A panel antenna of 0.5 kg, 120 mm wide and 224 high, stands ahead of a plastic ear on the left of a patrol robot, and this part joins the two. The datum is the inner of two pilot holes for 4.2 mm screws in the ear's level top; the other lies 22 mm behind it and 26 further out. The ear ends 17 mm ahead of the datum and 40 outside it. The antenna's upright back is 45 mm ahead, its middle 75 outside; its two M5 threads lie 20 mm to each side of that middle, 29 above the ear's top, and its upper edge is 161 above. Someone may push that edge with 100 N. It stands in the rain, and 60 are made a year.

A level seat and an upright one call for a single fold: S355 sheet, laser cut, bent once by 90° and powder coated.

The push at the antenna's upper edge sets the thickness. At the fold it makes 100 x 161 = 16,100 N mm. The upright is 64 mm wide, so 2.5 mm sheet has a modulus of 67 mm³ and sees 241 MPa. Behind the fold the foot's slanting edge leaves only 44 mm, with a modulus of 46 mm³, and a diagonal push bends it there with 16,100/46 = 350 MPa, against a yield of 355. That leaves no reserve, so it is to be tested. Sheet of 2 mm would see 377 at the fold alone and stay bent.

The upright ends 10 mm above the antenna's screws and stays hidden behind its 120 mm width. The foot runs slantwise from the fold back onto the ear, because the antenna stands both ahead of the ear and outside it.

The inside radius equals the thickness, 2.5 mm. Holes of 4.5 mm for the ear and 5.5 for the antenna leave some play for lining up.

The part in FreeCAD (millimetres):

```python
"""Left antenna bracket."""

import math
import FreeCAD as App
import Part
from FreeCAD import Vector

ANTENNA_AT = (-165, 275, 523)
ANTENNA_PAIR = [(-20, 92), (20, 92)]
EAR_X, EAR_Z, EAR_OUT = (-137, -62), (556, 586), 240
EAR_TOP_SCREWS = [(-120, 200), (-98, 226)]
BRACKET_T = 2.5
CLEAR = {3: 3.4, 4: 4.5, 5: 5.5, 6: 6.6, 8: 9}


def antenna_bracket(side):
    """Lies on the ear's top, z = 0, with x forward and y to the left; the datum, the inner pilot hole, is at x = 120, y = 200. The front folds up behind the antenna.
    The places at the head of the program count x backward and z from the floor."""
    t, (x, y, z) = BRACKET_T, ANTENNA_AT
    front = -x
    start = front - 2 * t
    top, rear = z + ANTENNA_PAIR[0][1] + 10 - EAR_Z[1], -EAR_X[1] + 20

    # The part that lies on the ear
    corners = [(rear, y - 88), (-EAR_X[0], y - 88), (start - 12, y - 32), (start - 12, y + 32), (rear, EAR_OUT - 3)]
    points = [Vector(u, -side * v, 0) for u, v in corners]
    base = Part.Face(Part.makePolygon(points + points[:1])).extrude(Vector(0, 0, t))

    # The folded front, drawn from the side; the bend's inner radius is t
    edge_y = -side * (y - 32)

    def at(u, w):
        return Vector(u, edge_y, w)

    def bend(r):
        c = r * math.sqrt(0.5)
        return Part.Arc(at(start, 2 * t - r), at(start + c, 2 * t - c), at(start + r, 2 * t)).toShape()

    profile = Part.Wire([
        Part.makeLine(at(start - 12, 0), at(start, 0)),
        bend(2 * t),
        Part.makeLine(at(front, 2 * t), at(front, top)),
        Part.makeLine(at(front, top), at(front - t, top)),
        Part.makeLine(at(front - t, top), at(front - t, 2 * t)),
        bend(t),
        Part.makeLine(at(start, t), at(start - 12, t)),
        Part.makeLine(at(start - 12, t), at(start - 12, 0)),
    ])
    fold = Part.Face(profile).extrude(Vector(0, -side * 64, 0))
    bracket = base.fuse(fold).removeSplitter()

    # Rounded corners: the middle of each edge, and its radius
    rounds = [
        (Vector(rear, -side * (y - 88), t / 2), 4),
        (Vector(-EAR_X[0], -side * (y - 88), t / 2), 10),
        (Vector(front - t / 2, -side * (y - 32), top), 5),
        (Vector(front - t / 2, -side * (y + 32), top), 5),
        (Vector(rear, -side * (EAR_OUT - 3), t / 2), 4),
    ]
    for middle, r in rounds:
        edges = [e for e in bracket.Edges if e.CenterOfMass.distanceToPoint(middle) < 0.01]
        bracket = bracket.makeFillet(r, edges)

    holes = [Part.makeCylinder(CLEAR[4] / 2, t + 2, Vector(-u, -side * v, -1)) for u, v in EAR_TOP_SCREWS]
    holes += [
        Part.makeCylinder(CLEAR[5] / 2, t + 2, Vector(front - t - 1, -side * (y + u), z + v - EAR_Z[1]), Vector(1, 0, 0))
        for u, v in ANTENNA_PAIR
    ]
    return bracket.cut(holes)


result = antenna_bracket(-1)
Part.show(result)
```
